In a benchtop liquid handler, a hollow arm reaches forward from a carriage that runs inside a beam. This part joins the two and carries the arm's motor.

Positions are (sideways, up) from the motor's axis, in mm.
- Carriage, behind: M4 threads at (±34, ±20). Its face is recessed 5 mm deep over the middle 59 mm, and 41 mm deep over the middle 46 mm, where the motor goes.
- Arm, in front: end 60 wide and 54 high, M4 threads at (±25.5, ±20), open in the middle.
- Motor, behind: NEMA 17, 22 mm pilot, M3 threads on a 31 mm square. Its 10 mm lead screw runs forward inside the arm.
- A 2.5 mm sensor lead passes at (-34, -8).
- Arm and motor must come off together from the front, through the beam's 58 mm high mouth.
- A probe 439 mm ahead of the arm's end can be pushed up with 67 N.
- 5 to 40 °C, wiped with ethanol. 300 a year.

The height comes from the mouth: 56 mm passes through 58 with 1 mm to spare above and below. The plate is 77 mm wide, so the carriage's screws stand outside the 60 mm arm and a key reaches them from the front.

The arm's screws enter from behind, and their 4 mm heads lie in the carriage's recess. The motor's screws enter from the front and end up inside the arm. Motor and arm are therefore fitted first, and four screws release the lot.

The probe's push gives 67 x 439 = 29.4 N m. Over rows 40 mm apart, with two screws each, that is 368 N a screw. Arm and carriage screws are 8.5 mm apart sideways, so the plate bends between them: 368 x 8.5 / (19 x 6² / 6) = 27 MPa at 6 mm thick and 19 mm left by the holes, low for 6061-T6.

It is milled and anodised. A 22.2 mm bore centres the motor, and a 4.5 mm hole passes the lead.

The model, in FreeCAD:

```python
"""Arm plate."""

import FreeCAD as App
import Part
from FreeCAD import Vector

X = Vector(1, 0, 0)
CLEAR = {3: 3.4, 4: 4.5}
BEAM_MOUTH = 58
EARS_W = 77
PLATE_T = 6
NEMA17 = (42.3, 31, 22)  # face, hole pitch, pilot
Y_LEAD_HOLE = (-34, -8)


def grid(dy, dz):
    return [(y, z) for y in (-dy / 2, dy / 2) for z in (-dz / 2, dz / 2)]


SCREWS = {
    "Arm plate screw": (4, grid(68, 40)),
    "Arm screw": (4, grid(51, 40)),
    "Y motor screw": (3, grid(NEMA17[1], NEMA17[1])),
}


def hole(d, y, z):
    return Part.makeCylinder(d / 2, PLATE_T + 2, Vector(-PLATE_T - 1, y, z), X)


height = BEAM_MOUTH - 2
part = Part.makeBox(PLATE_T, EARS_W, height, Vector(-PLATE_T, -EARS_W / 2, -height / 2))
part = part.makeFillet(2, [e for e in part.Edges if e.BoundBox.XLength > PLATE_T / 2])

holes = [hole(NEMA17[2] + 0.2, 0, 0), hole(CLEAR[4], *Y_LEAD_HOLE)]
for d, places in SCREWS.values():
    holes += [hole(CLEAR[d], y, z) for y, z in places]

result = part.cut(holes)
Part.show(result)
```
